A 15 kg aircraft lands vertically on four feet. This part carries one left and right pair. The datum is the belly's seam on the centre line, with x outward and y aft.

- The belly rises outward by 3° on each side of the seam.
- Four M4 screws enter the belly at x ±27, y -7 and 39.
- A drain hole 9 x 8 mm at x 0, y 16 stays open.
- The ground is 173 mm below the datum. The feet stand at y 0, at least 320 mm apart.
- Each foot takes a rubber cap for 10 x 5 flat bar, with a 2 mm sole.
- Landing load: 150 N upward on each foot. The belly is thin and should see little bending.
- Outdoor use; 120 a year.

Two separate legs would each bend the thin belly. One continuous bow passes the bending from foot to foot, and the screws mainly hold it up.

The feet stand 177 mm out, so the moment at the screws is 150 x 150 mm = 22.5 N m. There the 4.76 mm sheet has 27 mm of width left beside the holes, which gives 221 MPa. 7075-T6 yields near 500.

A window 84 x 32 mm leaves the drain open and saves mass. The flange is 68 mm wide to reach both screw rows. Each strut narrows to 16 mm, where it sees about 188 MPa, and then to 10 mm for the cap.

The blank is laser-cut and bent five times: 6° at the seam, then 58° and 35° on each side, which leaves the feet upright. The inner radius of 24 mm is five times the thickness. That is too tight for sheet already in T6, which needs about six times, or 29 mm, and may crack. So the blank is bent annealed, where twice the thickness is enough, and only then solution-treated, quenched and aged to T6. The angles are checked after the quench, which can warp the bow.

The part in CadQuery (millimetres):

```python
"""Leg bow."""

import math
import cadquery as cq

SIDES = (1, -1)  # port, starboard
CLEAR = {2: 2.4, 2.2: 2.5, 2.5: 2.9, 3: 3.4, 4: 4.5, 6: 6.6}  # clearance holes
BELLY = 173
BELLY_SLOPE = 3
LEG_SHEET = 4.76
LEG_RADIUS = 24
LEG_BEND = 58
LEG_FLANGE, LEG_BASE, LEG_STRUT, LEG_WIDTHS, LEG_WAIST = 54, (-18, 50), 166, (16, 10), 42
LEG_SCREWS = [(27, -7), (27, 39)]
FOOT_SOLE = 2
LEG_WINDOW = (42, 32, 8)


def at(place, *point):
    """A point of that frame, in the product."""
    return tuple(round(v, 3) for v in (place * cq.Location(point)).toTuple()[0])


BELLIES = {side: cq.Location((0, 0, BELLY), (0, 1, 0), -side * BELLY_SLOPE) for side in SIDES}


def block(low, high):
    return cq.Workplane("XY").box(*(b - a for a, b in zip(low, high)), centered=False).translate(low)


LEG_KNEE = 90 + BELLY_SLOPE - LEG_BEND


def leg_frames():
    """Along the port leg's upper face: the end of the flange, the start and end of the strut, the start of the foot."""
    def bent(angle):
        return (cq.Location((0, 0, -LEG_RADIUS - LEG_SHEET)) * cq.Location((0, 0, 0), (0, 1, 0), angle)
                * cq.Location((0, 0, LEG_RADIUS + LEG_SHEET)))

    flange = cq.Location((LEG_FLANGE, 0, 0))
    knee = flange * bent(LEG_BEND) * cq.Location((LEG_STRUT, 0, 0))
    return flange, flange * bent(LEG_BEND), knee, knee * bent(LEG_KNEE)


FOOT_TOP = at(BELLIES[1] * leg_frames()[3], 0, 0, -LEG_SHEET / 2)[2]
STRUT_OUTLINE = [(0, LEG_BASE[0]), (6, LEG_BASE[0]), (LEG_WAIST, -LEG_WIDTHS[0] / 2), (LEG_STRUT, -LEG_WIDTHS[1] / 2),
                 (LEG_STRUT, LEG_WIDTHS[1] / 2), (LEG_WAIST, LEG_WIDTHS[0] / 2), (6, LEG_BASE[1]), (0, LEG_BASE[1])]
LEG_CREASE = LEG_RADIUS * math.tan(math.radians(BELLY_SLOPE))  # where the bend under the belly's vee ends

flange, strut, knee, foot = leg_frames()
toe, middle, (reach, wide, corner) = (-LEG_WIDTHS[1] / 2, LEG_WIDTHS[1] / 2), sum(LEG_BASE) / 2, LEG_WINDOW

half = block((LEG_CREASE, LEG_BASE[0], -LEG_SHEET), (LEG_FLANGE, LEG_BASE[1], 0))
for place, (fore, aft), rise, angle in (
    (cq.Location((LEG_CREASE, 0, 0)), LEG_BASE, LEG_RADIUS, BELLY_SLOPE),
    (flange, LEG_BASE, -LEG_RADIUS - LEG_SHEET, LEG_BEND),
    (knee, toe, -LEG_RADIUS - LEG_SHEET, LEG_KNEE),
):
    bend = (
        cq.Workplane("YZ")
        .moveTo((fore + aft) / 2, -LEG_SHEET / 2)
        .rect(aft - fore, LEG_SHEET)
        .revolve(angle, (0, rise), (1, rise))
    )
    half = half.union(bend.val().moved(place))

web = cq.Workplane("XY").polyline(STRUT_OUTLINE).close().extrude(-LEG_SHEET)
half = half.union(web.val().moved(strut))
shin = block((0, toe[0], -LEG_SHEET), (FOOT_TOP - FOOT_SOLE, toe[1], 0))
half = half.union(shin.val().moved(foot))

window = (
    cq.Workplane("XY")
    .box(2 * reach, wide, 4 * LEG_SHEET)
    .edges("|Z")
    .fillet(corner)
    .translate((0, middle, 0))
)
screws = cq.Workplane("XY").pushPoints(LEG_SCREWS).circle(CLEAR[4] / 2).extrude(-LEG_SHEET)
half = half.cut(window).cut(screws)

bow = half.rotate((0, 0, 0), (0, 1, 0), -BELLY_SLOPE).mirror("YZ", union=True)

result = bow
```
